Two timing belts run in an open recess on the side of a robot's forearm, and this part shuts it against dust, spatter and fingers, 300 times a year. With the wrist axis as origin and x toward the elbow, the recess's flat rim is a 56 mm radius nose about the origin that runs into an arch, its top edge passing (8, 40), (160, 100) and (330, 103) and its bottom edge (15, -50), (180, 4) and (330, 14); M4 threads lie at (324, 98), (324, 19), (146, 92), (148, 1.5), (-4, 51) and (4, -51). Pulleys and shaft ends stand up to 11 mm out of the rim, on which a foam seal 1.9 mm thick lies, and the cover should add as little width as it can.

A shallow dish does this, moulded in ABS with a 2.5 mm wall. Its edge follows the forearm's rim, 386 mm from nose to elbow end. The sides lean in more and more until they meet the flat face 16 mm up, so there is ample draft and no sharp corner to catch.

The inside is 13.5 mm deep. With the seal's 1.9 mm that makes 15.4 mm, or 4.4 mm of clearance over the pulleys.

Each M4 head sits in an 8.5 mm well on a 3 mm seat, and the wells open outward through the rounded edge. The farthest screws are 353 mm apart, and moulding shrinkage varies over that length. The holes are therefore 4.8 mm instead of the usual 4.5; the 7 mm heads still cover them.

The model, in FreeCAD:

```python
"""Near cover. The wrist axis, J5, lies at x = -580, y = 0; z = 0 is the open edge, which lies on the seal."""

import math
import FreeCAD as App
import Part
from FreeCAD import Vector

J5_X = -580
COVER_WALL = 3
ARCH_TOP, ARCH_BOTTOM, NOSE_R = [(-250, 103), (-420, 100), (-572, 40)], [(-250, 14), (-400, 4), (-565, -50)], 56
SIDE_COVER_H = 16
SIDE_SCREWS = [(-256, 98), (-256, 19), (-434, 92), (-432, 1.5), (-584, 51), (-576, -51)]
SIDE_HOLE = 4.8  # ISO 273 coarse for M4: room for the long covers' shrinkage


def slot(length, w, z):
    """An oblong along x, length overall, with its left arc centred on the z axis."""
    a, r = length - w, w / 2
    return Part.Wire([
        Part.LineSegment(Vector(0, -r, z), Vector(a, -r, z)).toShape(),
        Part.Arc(Vector(a, -r, z), Vector(a + r, 0, z), Vector(a, r, z)).toShape(),
        Part.LineSegment(Vector(a, r, z), Vector(0, r, z)).toShape(),
        Part.Arc(Vector(0, r, z), Vector(-r, 0, z), Vector(0, -r, z)).toShape(),
    ])


def toward(centre, r, point):
    """The point of a circle that lies in the direction of another point."""
    return centre + (point - centre).normalize() * r


def crossing(a, ra, b, rb):
    """The right-hand crossing of two circles."""
    d = (b - a).Length
    u = (b - a) * (1 / d)
    s = (d**2 + ra**2 - rb**2) / (2 * d)
    side = Vector(-u.y, u.x, 0) * math.sqrt(ra**2 - s**2)
    return max(a + u * s + side, a + u * s - side, key=lambda p: p.x)


def short_arc(centre, r, start, end):
    return Part.Arc(start, toward(centre, r, (start + end) * 0.5), end).toShape()


def arch_outline(inset=0, corner=6):
    """The forearm's side: an arch that ends in the round nose about J5."""
    i = inset
    top = [Vector(x - i * (k == 0) + i * 0.5 * (k == 2), z - i, 0) for k, (x, z) in enumerate(ARCH_TOP)]
    bottom = [Vector(x - i * (k == 0) - i * 0.3 * (k == 2), z + i, 0) for k, (x, z) in enumerate(ARCH_BOTTOM)]
    top_circle = Part.Arc(*top).toShape().Curve
    bottom_circle = Part.Arc(*bottom).toShape().Curve
    top_c, top_r = top_circle.Center, top_circle.Radius
    bottom_c, bottom_r = bottom_circle.Center, bottom_circle.Radius
    nose_c, nose_r = Vector(J5_X, 0, 0), NOSE_R - i
    end_x = ARCH_TOP[0][0] - i

    # centres of the fillets beside the nose and of the rounded corners at the other end
    neck = 20 + i
    neck_top = crossing(nose_c, nose_r + neck, top_c, top_r + neck)
    neck_bottom = crossing(nose_c, nose_r + neck, bottom_c, bottom_r - neck)
    x = end_x - corner
    corner_top = Vector(x, top_c.y + math.sqrt((top_r - corner)**2 - (x - top_c.x)**2), 0)
    corner_bottom = Vector(x, bottom_c.y + math.sqrt((bottom_r + corner)**2 - (x - bottom_c.x)**2), 0)

    p1 = toward(nose_c, nose_r, neck_bottom)
    p2 = toward(nose_c, nose_r, neck_top)
    p3 = toward(top_c, top_r, neck_top)
    p4 = toward(top_c, top_r, corner_top)
    p5 = Vector(end_x, corner_top.y, 0)
    p6 = Vector(end_x, corner_bottom.y, 0)
    p7 = toward(bottom_c, bottom_r, corner_bottom)
    p8 = toward(bottom_c, bottom_r, neck_bottom)
    return Part.Wire([
        Part.Arc(p1, nose_c - Vector(nose_r, 0, 0), p2).toShape(),
        short_arc(neck_top, neck, p2, p3),
        short_arc(top_c, top_r, p3, p4),
        short_arc(corner_top, corner, p4, p5),
        Part.LineSegment(p5, p6).toShape(),
        short_arc(corner_bottom, corner, p6, p7),
        short_arc(bottom_c, bottom_r, p7, p8),
        short_arc(neck_bottom, neck, p8, p1),
    ])


def shell(outer, room, wells, well_d, seat, hole):
    """A moulded cover, open at z = 0; each screw sits at the bottom of a well that opens outward."""
    def well(place, d, z0, grow):
        x, y, angle = place
        foot = [slot(20 + w, w, z) for z, w in ((z0, d), (110, d + grow))]
        body = Part.makeLoft(foot, True, True)
        return body.rotated(Vector(0, 0, 0), Vector(0, 0, 1), angle).translated(Vector(x, y, 0))

    skin = outer.cut([well(p, well_d, seat, 4) for p in wells])
    skin = skin.cut([Part.makeCylinder(hole / 2, seat + 2, Vector(x, y, -1)) for x, y, angle in wells])
    room = room.cut([well(p, well_d + 2 * COVER_WALL - 1, -2, 4) for p in wells])
    return skin.cut(room)


def near_shell():
    def loft(levels):
        wires = [arch_outline(inset).translated(Vector(0, 0, z)) for z, inset in levels]
        return Part.makeLoft(wires, True, False, False, 8)

    h, w = SIDE_COVER_H, 2.5
    outer = loft([(0, 0), (0.45 * h, 1), (0.8 * h, 4.5), (0.97 * h, 10), (h, 14)])
    room = loft([(-0.5, w), (0.42 * h, 1 + w), (0.7 * h, 6.3), (0.97 * h - w, 10.7), (h - w, 14)])
    outward = (45, -45, 105, -72, 95, -85)
    return shell(outer, room, [(x, z, a) for (x, z), a in zip(SIDE_SCREWS, outward)], 8.5, 3, SIDE_HOLE)


result = near_shell()
Part.show(result)
```
